A patrol robot's welded frame has one of these along the top of each side. It carries the body shell and, through cross members, a camera column. y runs rearward from the drive axle.
- Three posts, 28.6 mm square, meet it from below at y = −74, 285 and 544.
- Cross tubes of the same size butt against its inner side at y = −12, 124 and 544.
- The shell's flat shelf lies 1.5 mm above it, and is held down by M6 screws at y = 70, 330 and 500. A battery clamp needs another at y = 425.
- Load: a hard push on the column presses one of the first two cross tubes down and the other up, with 1,200 N each on every rail.
- Room: y = −105 to 570.
- It may get damp inside the body. 200 a year.

The posts and cross tubes are 28.6 mm square, so I use the same steel tube: all faces lie flush and weld without packing. It is S235, sawn to 650 mm, from y = −90 to 560, which just covers the outer posts.

The push is a couple of 1,200 × 0.136 = 163 N m. Between posts 359 mm apart it bends the rail most at the second cross tube, 161 mm from the next post: 163 × 161 / 359 = 73 N m. With a wall of 1.6 mm the section modulus is about 1,400 mm³, so the stress is 52 MPa. More wall would only add weight.

That wall is too thin for an M6 thread. Four 9 mm holes through the top wall take blind rivet nuts instead, whose flat heads fill the 1.5 mm under the shelf. The bottom wall stays whole. The ends stay open, so the tube needs no separate vent for welding. Bare S235 would rust in the damp, so the welded frame is painted before the rivet nuts are set.

The part in CadQuery (millimetres):

```python
"""Upper rail. It is drawn along x, which is y on the robot."""

import cadquery as cq

RIVET_HOLE = 9
TUBE = 28.575
TUBE_WALL = 1.6
UPPER_Y = (-90, 560)
SHELL_SCREWS_Y = (70, 330, 500)
BATTERY_Y = 425


def box_tube(start, end, nuts_at, thick=TUBE_WALL):
    """Square tube along x. Holes for rivet nuts go through its upper wall."""
    profile = cq.Workplane("YZ", origin=(start, 0, 0))
    outer = profile.rect(TUBE, TUBE).extrude(end - start).edges("|X").fillet(thick + 0.5)
    inner = (
        profile.rect(TUBE - 2 * thick, TUBE - 2 * thick)
        .extrude(end - start)
        .edges("|X")
        .fillet(0.5)
    )
    holes = (
        cq.Workplane("XY")
        .pushPoints([(x, 0) for x in nuts_at])
        .circle(RIVET_HOLE / 2)
        .extrude(TUBE)
    )
    return outer.cut(inner).cut(holes)


result = box_tube(*UPPER_Y, (*SHELL_SCREWS_Y, BATTERY_Y))
```
